A CR2032 cell, 20 mm across and 2.9 to 3.2 mm thick, lies with its negative cap on the back of a 0.8 mm circuit board and needs a positive contact that presses it there with at least 1 N and carries peaks of 10 mA. The board offers two 1.3 mm solder holes 22.3 mm apart; the cell's centre lies 5 mm to one side of the midpoint between them, the cell slides in from that side, and 2 mm guide pins 11.3 mm either side of its centre leave it 0.3 mm of play each way. The case's floor is 4.05 mm behind the board, a cell put in the wrong way round must not be shorted through its rim, and 100,000 contacts are needed a year.

Only the cell's flat face may be touched, so the contact is a bridge over the cell with two tongues in it. The legs stand 22.0 mm apart inside; even with the cell pushed 0.3 mm sideways, over 0.6 mm remains to its rim.

Phosphor bronze strip of 0.3 mm springs well and solders, and nickel plating protects the contact. At this volume a progressive die pays. The legs' bends have an inside radius of 0.9 mm, three thicknesses, and a 1.5 mm pilot hole locates the strip.

The bridge stands 3.8 mm off the board, 0.25 mm short of the floor. Each tongue is 7 × 3.5 mm, its seated tip 0.3 mm toward the cell; the die bends it 0.75 mm further. The bridge gives too, so I estimate 1.6 N per tongue, 0.9 N on the thinnest cell, to be measured: 1.6 × 7 / (3.5 × 0.3² / 6) = 213 MPa, moderate for hard strip.

Pins 1 mm wide pass through the board and stand 0.6 mm proud for solder.

The part in FreeCAD (millimetres):

```python
"""Cell clip. Positive contact: a bridge over the CR2032, whose two tongues press it onto the board.
It touches only the cell's face, so it doesn't short a reversed one.
Drawn bridge down: z = 0 is the bridge's outer face, the board's back lies at z = 3.8.
x = y = 0 is midway between the solder holes, the cell's centre lies at y = 5"""

import FreeCAD as App
import Part
from FreeCAD import Vector
from math import atan, degrees

EDGE_R = 0.2
CELL_H = 3.2
CLIP_T = 0.3
CLIP_R = 0.9
CLIP_SPAN = 22.6
CLIP_GAP = 0.3
BRIDGE_W, BRIDGE_L, LEG_W, PIN_W, PIN_L, PILOT_D = 18, 13, 6, 1, 1.4, 1.5
TONGUE_X = 4
TONGUE_W = 3.5
TONGUE_L = 7
SLIT = 0.5
CLIP_H = CLIP_T + CLIP_GAP + CELL_H
TONGUE_ANGLE = degrees(atan(CLIP_GAP / TONGUE_L))  # as it sits


def rounded_block(span, radius):
    """Block as wide and high as the legs, its two bottom edges along Y rounded"""
    block = Part.makeBox(span, LEG_W, CLIP_H, Vector(-span / 2, -LEG_W / 2, 0))
    edges = [
        e for e in block.Edges
        if abs(e.CenterOfMass.z) < 0.01 and abs(e.CenterOfMass.x) > 0.01
    ]
    return block.makeFillet(radius, edges)


# Bridge
clip = Part.makeBox(BRIDGE_W, BRIDGE_L, CLIP_T, Vector(-BRIDGE_W / 2, -LEG_W / 2, 0))

# Legs and solder pins, in line with the tongues' tips
inside = rounded_block(CLIP_SPAN - 2 * CLIP_T, CLIP_R).translated(Vector(0, 0, CLIP_T))
legs = rounded_block(CLIP_SPAN, CLIP_R + CLIP_T).cut(inside)
pins = [
    Part.makeBox(CLIP_T, PIN_W, PIN_L, Vector(x, -PIN_W / 2, CLIP_H))
    for x in (-CLIP_SPAN / 2, CLIP_SPAN / 2 - CLIP_T)
]
clip = clip.multiFuse([legs] + pins)

# Pilot hole
clip = clip.cut(Part.makeCylinder(PILOT_D / 2, CLIP_T, Vector(0, TONGUE_L / 2, 0)))

# Tongues in their windows
slit = Part.makeBox(
    TONGUE_W + 2 * SLIT,
    TONGUE_L + 2 * SLIT,
    CLIP_T,
    Vector(-TONGUE_W / 2 - SLIT, -SLIT, 0),
).cut(Part.makeBox(TONGUE_W, SLIT, CLIP_T, Vector(-TONGUE_W / 2, TONGUE_L, 0)))
# Upright edges, except those at the tongue's root
slit_edges = [
    e for e in slit.Edges
    if abs(e.CenterOfMass.z - CLIP_T / 2) < 0.01 and abs(e.CenterOfMass.y - TONGUE_L) > 0.01
]
slit = slit.makeFillet(EDGE_R, slit_edges)
tongue = Part.makeBox(TONGUE_W, TONGUE_L, CLIP_T, Vector(-TONGUE_W / 2, 0, 0)).rotated(
    Vector(0, TONGUE_L, 0), Vector(1, 0, 0), -TONGUE_ANGLE
)
for x in (-TONGUE_X, TONGUE_X):
    clip = clip.cut(slit.translated(Vector(x, 0, 0))).fuse(tongue.translated(Vector(x, 0, 0)))

result = clip.removeSplitter()
Part.show(result)
```
